Four dampers carry a drone's camera plate and keep rotor shake, from about 240 Hz up, out of the picture. Heights are from the top of the chassis plate, which is 3.5 mm thick; the camera plate lies from 6 to 8 mm. Both have a 5.6 mm hole on the damper's axis. A metal safety pin hangs down through the middle: its 3.8 mm head, from 8.2 down to 2.3 mm, must be held firmly at the camera plate, while its 1.8 mm waist below must move freely. A cap 8.6 mm wide, with a 3.5 mm spigot, rests on top. At full throttle each damper is pressed with about 3 N. It is fitted by hand and works outdoors; 20,000 a year.

Silicone stays soft in the cold and stretches enough to be fitted without fasteners, so the damper is one compression-moulded piece.

Between the plates it is a hollow ball, 9.2 mm wide with a 1.1 mm wall. A hollow wall bends, and so is much softer than a solid plug in the same 6 mm gap.

Necks of 5.6 mm fill both holes, and a 1 mm lip beyond each plate holds it. The lower lip is smaller, 7.6 mm, and tapers to 6.4 mm so that it can be pulled through the chassis. The upper one is 9.4 mm wide and seats the cap.

The 3.6 mm bore grips the pin's 3.8 mm head in the upper neck and leaves 0.9 mm round the waist in the lower one. The lower neck starts at 1.1 mm, so the plate can sink 1.2 mm before the head touches it. The mould's core comes out by stretching the neck.

The part in OpenSCAD (millimetres):

```openscad
/* Damper. */

$fn = 96;

PLATE_T = 3.5;
DECK_T = 2;
DECK_GAP = 6;
DAMPER_NECK = 5.6;
DAMPER_BORE = 3.6;
DAMPER_BALL = 9.2;
DAMPER_WALL = 1.1;
DAMPER_LIP_D = 9.4;
DAMPER_FOOT_D = 7.6;
DAMPER_LIP = 1;
CAP_D = 8.6;

ARC_STEPS = 32;

// Points between the ends of an arc from [x, mid - h] through [peak, mid] to [x, mid + h].
// A negative h runs downwards.
function bulge(x, peak, mid, h) =
    let (s = peak - x, r = (h * h + s * s) / (2 * s), a = 2 * atan(s / h))
    [for (i = [1 : ARC_STEPS - 1])
        let (t = a * (2 * i / ARC_STEPS - 1))
        [peak - r + r * cos(t), mid + r * sin(t)]];

// Y = 0 is the top of the main plate.
module damper_section() {
    neck = DAMPER_NECK / 2;
    bore = DAMPER_BORE / 2;
    ball = DAMPER_BALL / 2;
    mid = DECK_GAP / 2;
    low = -PLATE_T - DAMPER_LIP;
    deck = DECK_GAP + DECK_T;

    polygon(concat(
        // foot, below the main plate
        [[bore, low],
         [DAMPER_FOOT_D / 2 - 0.6, low],
         [DAMPER_FOOT_D / 2, -PLATE_T - 0.4],
         [DAMPER_FOOT_D / 2, -PLATE_T],
         [neck, -PLATE_T],
         [neck, 0]],
        // ball, between the plates
        [[ball - 1.1, 0]],
        bulge(ball - 1.1, ball, mid, mid),
        [[ball - 1.1, DECK_GAP]],
        // lip, above the deck
        [[neck, DECK_GAP],
         [neck, deck],
         [DAMPER_LIP_D / 2, deck],
         [DAMPER_LIP_D / 2, deck + 0.6],
         [CAP_D / 2, deck + DAMPER_LIP],
         [bore, deck + DAMPER_LIP]],
        // inside
        [[bore, DECK_GAP - DAMPER_WALL]],
        bulge(bore, ball - DAMPER_WALL, mid, DAMPER_WALL - mid),
        [[bore, DAMPER_WALL]]
    ));
}

module damper() {
    rotate_extrude()
        damper_section();
}

damper();
```
